Neighbouring cells in a battery module are joined in series by a bar that carries 450 A from one aluminium pole to the next and lets the cells shift as they swell and warm. From the middle of the gap between the cells, at the poles' tops, with x out from the module's middle, the 20 mm square poles lie at x 62, y ±24, and 5 mm locating pegs rise 2.3 mm at x 92, y ±24; a laser must find each pole from above. A sensing tab needs a flat landing at x 38 to 44, y 12 to 16 on either side, and a temperature sensor one at x 41 to 51 beside a pole; a circuit board ends at x 32, the case wall is at x 101.8 and another bar passes 11.5 mm up. One part has to serve both sides of the module, at 336,000 a year.

Current sets the section: 65 × 3 mm carries 450 A at 2.3 A/mm² and loses about 0.028 × 0.052 / 195 × 450² = 1.5 W. I use aluminium 1350, which conducts well, costs less than copper and welds to the aluminium poles. It stays bare for those welds.

A flat bar would pass every movement of the cells straight into the welds. A hump across the middle, with 45° sides, bends instead. It is 8 mm high over the poles, so 3.5 mm remains below the bar above, and it ends 8.7 mm from the middle, which leaves the tab's landing flat.

A 5 mm hole over each pole shows the laser where to weld. One peg has a round 5.3 mm hole, which fixes the bar, and the other a slot 8 mm long, which takes up differences in pitch. Turned half round, the same piece fits the other side. At 336,000 a year it is pierced, humped and parted in a progressive die.

The part in build123d (millimetres):

```python
"""Cell bridge. Joins two poles over an expansion hump; a hole and a slot take the carrier's pegs. Origin: the middle of the gap between its cells."""

from build123d import *

CELL_T = 45
POLE_X = 62
SPACER_T = 3
CELL_PITCH = CELL_T + SPACER_T
CELL_BAR_T, CELL_BAR_X, CELL_BAR_END = 3, (35, 100), 15  # bridges 65 x 3: 2.3 A/mm2 at 450 A
HUMP = 6.2
BAR_PEG_X = 92
BAR_PEG_SLOT = (8, 5.3)
SIGHT_D = 5


def level(z):
    """Sketch in x, y; a positive amount goes up."""
    return Plane.XY.offset(z)


def side(x):
    """Sketch in y, z; a positive amount goes to the right."""
    return Plane.YZ.offset(x)


def both(a):
    return (-a, a)


def grid(us, vs):
    return [(u, v) for u in us for v in vs]


def circles(plane, points, d):
    with BuildSketch(plane) as sketch, Locations(*points):
        Circle(d / 2)
    return sketch.sketch


def slots(plane, points, length, width, turn=0):
    with BuildSketch(plane) as sketch, Locations(*points):
        SlotOverall(length, width, turn)
    return sketch.sketch


def outline(plane, corners, r=0):
    """A closed outline; a corner is (u, v), rounded by r, or (u, v, its own radius)."""
    with BuildSketch(plane) as sketch:
        Polygon(*[c[:2] for c in corners], align=None)
        for c in corners:
            if radius := c[2] if len(c) > 2 else r:
                fillet(sketch.vertices().sort_by_distance((*c[:2], 0))[0], radius)
    return sketch.sketch


def beside(path, distance, left_r, right_r, end_r=0):
    """The line at a distance to the left of a path, with a radius for its left and for its right turns."""
    points = [Vector(*p) for p in path]
    ways = [(b - a).normalized() for a, b in zip(points, points[1:])]
    corners = []
    for p, a, b in zip(points, ways[:1] + ways, ways + ways[-1:]):
        q, turn = p + Vector(0, 0, 1).cross(a + b) * (distance / (1 + a.dot(b))), a.cross(b).Z
        corners.append((q.X, q.Y, end_r if abs(turn) < 1e-6 else left_r if turn > 0 else right_r))
    return corners


def folded(plane, path, t, r=0):
    """Section of a bent sheet: the metal lies left of the path, inside radii are r or one thickness."""
    r = r or t
    return outline(plane, beside(path, 0, r + t, r) + beside(path, t, r, r + t)[::-1])


CUT = Mode.SUBTRACT

(x0, x1), (near, far), end = CELL_BAR_X, both(CELL_PITCH / 2), CELL_PITCH / 2 + CELL_BAR_END
with BuildPart() as p:
    extrude(folded(side(x0), [(-end, 0), (-HUMP, 0), (0, HUMP), (HUMP, 0), (end, 0)], CELL_BAR_T), x1 - x0)
    extrude(circles(level(0), grid([POLE_X], (near, far)), SIGHT_D), CELL_BAR_T, mode=CUT)
    extrude(circles(level(0), [(BAR_PEG_X, near)], BAR_PEG_SLOT[1]), CELL_BAR_T, mode=CUT)
    extrude(slots(level(0), [(BAR_PEG_X, far)], *BAR_PEG_SLOT, 90), CELL_BAR_T, mode=CUT)

result = p.part
```
